At the tail of a wind turbine's generator, one part carries the rear bearing and the exciter's stator, and admits the cooling air.

Distances are outward from the frame's joint face.

- Frame: 420 mm bore, four M10 threads on a 446 mm circle, face 470 mm across.
- Bearing 6310 (50 × 110 × 27 mm), from -15 to +12 mm. It must slide as the shaft warms: 450 mm × 12 × 10⁻⁶ × 50 K = 0.27 mm.
- A wave spring, 109 mm outside and 3 mm high when fitted, pushes the outer ring inward with 500 N.
- Shaft beyond the bearing: 45 mm.
- Exciter stator: 240.1 mm outside, from 80 to 120 mm, concentric with the bearing.
- Air: about 0.19 m³/s, entering within a cowl of 386 mm bore that stands on the outer face.
- Radial load about 0.5 kN; main air gap 1.5 mm.
- 12 a year, for damp sites.

Three fits must share one axis here: frame, bearing and exciter. A single casting in grey iron GJL-300 carries all of them. I turn the spigot and the bearing's seat in one setting, then centre the casting on them to turn the exciter's seat from the other side.

The bearing's seat is 110.03 mm, 0.03 mm over the outer ring, so the ring can slide. It runs 3 mm past the bearing, which houses the wave spring and leaves far more than the 0.27 mm of growth. The 419.94 mm spigot holds this seat central to 0.03 mm. With half the seat's own play, the rotor can sit 0.03 + 0.015 = 0.045 mm off centre, 3% of the main air gap.

A collar, 256 mm outside, reaches 120 mm out to the exciter. Its 240 mm bore grips the stator by 0.1 mm, and a step to 232 mm sets the stator's depth. The wall is 8 mm round the stator and 12 mm below it.

Ten 52 mm air inlets lie on a 322 mm circle, between collar and cowl. They open 21,200 mm², so the air passes at 0.19 / 0.0212 = 9 m/s. Between them, 47 mm of the 14 mm plate remains to carry the bearing.

The part in OpenSCAD (millimetres):

```openscad
// Tail shield. With the air inlets, and the collar that carries the exciter.

$fn = 96;

SLIP = 0.06;  // play of the spigot; the bearing's sliding seat has half
LEAD_IN = 1;  // chamfer of turned edges
CAST_FILLET = 5;
CLEAR_10 = 11;  // clearance hole of an M10 screw
BEARING_D = 110;  // 6310, ISO 15
BEARING_WIDTH = 27;
FRAME_END = -110;
SHIELD_D = 470;
SHIELD_SPIGOT = 420;
SHIELD_PCD = 446;
SHIELD_SCREWS = 4;
SHIELD_T = 14;
SHIELD_RIM = 6;
TAIL_SEAT = -95;
TAIL_FLOAT = 3;
EXCITER = [-230, -190];
EXCITER_D = 240;
SHAFT = 45;
INLET_D = 52;
INLET_PCD = 322;
INLETS = 10;

seat = FRAME_END - TAIL_SEAT;  // the bearing's inner face
bottom = seat - 4;
top = seat + BEARING_WIDTH + 9;
hub = BEARING_D + 30;
near = FRAME_END - EXCITER[1];
far = FRAME_END - EXCITER[0];
eps = 0.01;

// Half section of the plate and its hub, without the bore.
module shield_outline() {
    r = hub / 2;
    rim = SHIELD_D / 2;
    offset(r = -CAST_FILLET, $fn = 48) offset(delta = CAST_FILLET)
        polygon([
            [0, bottom],
            [r - LEAD_IN, bottom],
            [r, bottom + LEAD_IN],
            [r, 0],
            [rim - LEAD_IN, 0],
            [rim, LEAD_IN],
            [rim, SHIELD_T - LEAD_IN],
            [rim - LEAD_IN, SHIELD_T],
            [r, SHIELD_T],
            [r, top - LEAD_IN],
            [r - LEAD_IN, top],
            [0, top]
        ]);
}

// The floating bearing slides in its bore as the shaft warms.
module bore_outline() {
    r = (BEARING_D + SLIP / 2) / 2;
    shaft = (SHAFT + 1) / 2;
    shoulder = seat + BEARING_WIDTH + TAIL_FLOAT;
    polygon([
        [-1, bottom - eps],
        [r + LEAD_IN + eps, bottom - eps],
        [r, bottom + LEAD_IN],
        [r, shoulder],
        [shaft + LEAD_IN, shoulder],
        [shaft, shoulder + LEAD_IN],
        [shaft, top - LEAD_IN],
        [shaft + LEAD_IN + eps, top + eps],
        [-1, top + eps]
    ]);
}

module spigot_outline() {
    inside = (SHIELD_SPIGOT - 24) / 2;
    translate([inside, -SHIELD_RIM])
        square([(SHIELD_SPIGOT - SLIP) / 2 - inside, SHIELD_RIM + eps]);
}

module collar_outline() {
    inside = (EXCITER_D - 8) / 2;
    outside = (EXCITER_D + 16) / 2;
    polygon([
        [inside, SHIELD_T - eps],
        [outside, SHIELD_T - eps],
        [outside, far],
        [EXCITER_D / 2, far],
        [EXCITER_D / 2, near],
        [inside, near]
    ]);
}

// Holes through the plate, on a pitch circle.
module drill(pcd, count, d) {
    for (k = [0 : count - 1])
        rotate([0, 0, 360 * k / count])
            translate([pcd / 2, 0, -eps])
                cylinder(d = d, h = SHIELD_T + 2 * eps);
}

// Joint face on z = 0, outside toward +z.
difference() {
    rotate_extrude($fn = 192) {
        difference() {
            shield_outline();
            bore_outline();
        }
        spigot_outline();
        collar_outline();
    }
    drill(SHIELD_PCD, SHIELD_SCREWS, CLEAR_10);
    drill(INLET_PCD, INLETS, INLET_D);
}
```
